I need the rib for the front part of a small aircraft's wing, between leading edge and main spar. It keeps two 0.8 mm plastic skins to their shape. Ribs stand about 58 mm apart, and at 6 g each carries about 10 N.

The section is constant: chord 335 mm, four-digit thickness form, 22.5 mm above the chord line and 10 below, outside the skins. The rib stands along the flight direction, but everything it meets sweeps back 24°. A wooden strip fills the nose for the first 7 mm. The spar's web is 4 mm thick, its middle 122 mm behind the leading edge, with a slot 6.1 mm high and 5.2 wide for each rib, its middle 6.1 above the chord line; another rib enters the same slot from behind. Caps up to 14 mm wide and 1 mm thick lie along the spar's top and bottom. There are 24 in an aircraft, so 4,800 a year.

At 4,800 a year and 10 N each, this should be a flat part that needs no second operation. Laser-cut 3 mm plywood is light, glues well and nests closely on a sheet.

The outline follows the inside of the skins. Because the wing sweeps, the section shifts by 1.3 mm across the rib's thickness, so I keep only what fits at both faces. It runs from 7.7 mm behind the leading edge to the front of the spar's web.

There a tenon, 6 mm high and 2.8 long, enters the slot and stops just short of the web's middle, which leaves the other half to the rib behind. It sets the rib's height at the spar. Along the spar it has 1.3 mm of play, and it doesn't hold the rib at 24°, so a jig must set both while the glue dries. Shallow notches at the rear corners, about 5.5 mm long, clear the front edges of the caps. Two holes, 16 and 20 mm, take weight out of the middle, where the skins don't bear.

CAD program (build123d, mm):

```python
"""Nose rib."""

import math
from build123d import *

GLUE = 0.1
SWEEP = 24
ROOT_X = 305
KINK_X = 417
TAPER_X = 1165
ROOT_LEAD, CHORD = 186, 335
SKIN = 0.8
EDGE = 1.3
NOSE_GAIN = 0.4
TAN_SWEEP, COS_SWEEP = math.tan(math.radians(SWEEP)), math.cos(math.radians(SWEEP))


def lead(x):
    return ROOT_LEAD + (x - ROOT_X) * TAN_SWEEP


KINK_ROW, TAPER_ROW = [(x, lead(x), lead(x) + CHORD, 22.5, 10, 4) for x in (KINK_X, TAPER_X)]
SPAR_AT = 122
SPAR_T = 4
RIB_T = 3
FLANGE_T = 1
FLANGE_W = 14
NOSE_STRIP = 7
TENON = 6


def outline(points, radius=0, mode=Mode.ADD):
    """Adds a polygon, with rounded corners if a radius is given, to the open sketch."""
    turn = sum(a[0] * b[1] - a[1] * b[0] for a, b in zip(points, [*points[1:], points[0]]))
    face = Face(Wire.make_polygon(points if turn > 0 else points[::-1]))
    add(face.fillet_2d(radius, face.vertices()) if radius else face, mode=mode)


def circles(spots, d, mode=Mode.SUBTRACT):
    with Locations(*spots):
        Circle(d / 2, mode=mode)


def thickness(s):
    """NACA four-digit thickness at s of the chord, 1 at its highest."""
    return 10 * (0.2969 * math.sqrt(s) - 0.126 * s - 0.3516 * s ** 2 + 0.2843 * s ** 3 - 0.1036 * s ** 4)


def skin_z(row, y, half, wall=0.0):
    """Height of the upper (1) or lower (-1) face of a wing station at y, or of the face so far under it."""
    def height(at):
        s = min(max((at - row[1]) / (row[2] - row[1]), 0), 1)
        rear = max(s - 0.4, 0) / 0.6
        return EDGE * s + (row[3 if half > 0 else 4] - 0.3 * EDGE) * thickness(s) - half * row[5] * 6.75 * rear ** 2 * (1 - rear)
    slope = (height(y + 0.1) - height(y - 0.1)) / 0.2 / COS_SWEEP
    return half * max(height(y) - wall * math.hypot(1, slope), 0.1)


def aerofoil(row, half, wall=0.0):
    nose, tail = row[1] + wall + (NOSE_GAIN * max(2 - row[0] / ROOT_X, 1) if wall > 0 else 0), row[2] - wall
    spots = [nose + (tail - nose) * (k / 10) ** 2 for k in range(1, 11)]
    return Edge.make_spline([Vector(row[0], nose, 0), *(Vector(row[0], y, skin_z(row, y, half, wall)) for y in spots)], parameters=list(range(11)))


def wing_section(row, wall):
    upper, lower = aerofoil(row, 1, wall), aerofoil(row, -1, wall)
    return Wire([upper, Edge.make_line(upper @ 1, lower @ 1), lower])


def rib_outline(row, wall):
    """A wing station's inside, seen from the side."""
    return Plane.YZ.offset(row[0]).to_local_coords(Face(wing_section(row, wall)))


def lap(own, other, play=GLUE):
    """The room in a rib for a plate that crosses it at the sweep's angle."""
    return other / COS_SWEEP + own * TAN_SWEEP + play


BARE_ROW, RIB_HOLES = (0, 0, CHORD, *KINK_ROW[3:]), [(88, 6, 20), (152, 5, 18), (188, 3.5, 14), (220, 1, 10)]
RIB_NOSE, SPAR_FACES = NOSE_STRIP + lap(RIB_T, 0) / 2, [SPAR_AT + way * lap(RIB_T, SPAR_T, 0) / 2 for way in (-1, 1)]
FLANGES_Z = [skin_z(BARE_ROW, SPAR_AT + FLANGE_W / 2 / COS_SWEEP, half, SKIN + FLANGE_T / 2) for half in (1, -1)]
SPAR_MIDDLE = sum(FLANGES_Z) / 2
t = RIB_T
start = RIB_NOSE
end = SPAR_FACES[0]
holes = [(52, 6, 16), RIB_HOLES[0]]
tongue = (SPAR_FACES[0], SPAR_AT - GLUE / 2)
high = TENON

skew, profile = t / 2 * TAN_SWEEP, rib_outline(BARE_ROW, SKIN + GLUE)
with BuildPart() as piece:
    with BuildSketch():
        add(Pos(skew, 0) * profile)
        add(Pos(-skew, 0) * profile, mode=Mode.INTERSECT)
        outline([(start, -30), (end, -30), (end, 30), (start, 30)], mode=Mode.INTERSECT)
        with Locations(*[(SPAR_AT, z + way * (5 - FLANGE_T / 2 - GLUE)) for z, way in zip(FLANGES_Z, (1, -1))]):
            Rectangle(lap(t, FLANGE_W), 10, mode=Mode.SUBTRACT)
        for y, z, d in holes:
            circles([(y, z)], d)
        with Locations((tongue[0], SPAR_MIDDLE)):
            Rectangle(tongue[1] - tongue[0], high, align=(Align.MIN, Align.CENTER))
    extrude(amount=t / 2, both=True)

result = piece.part
```
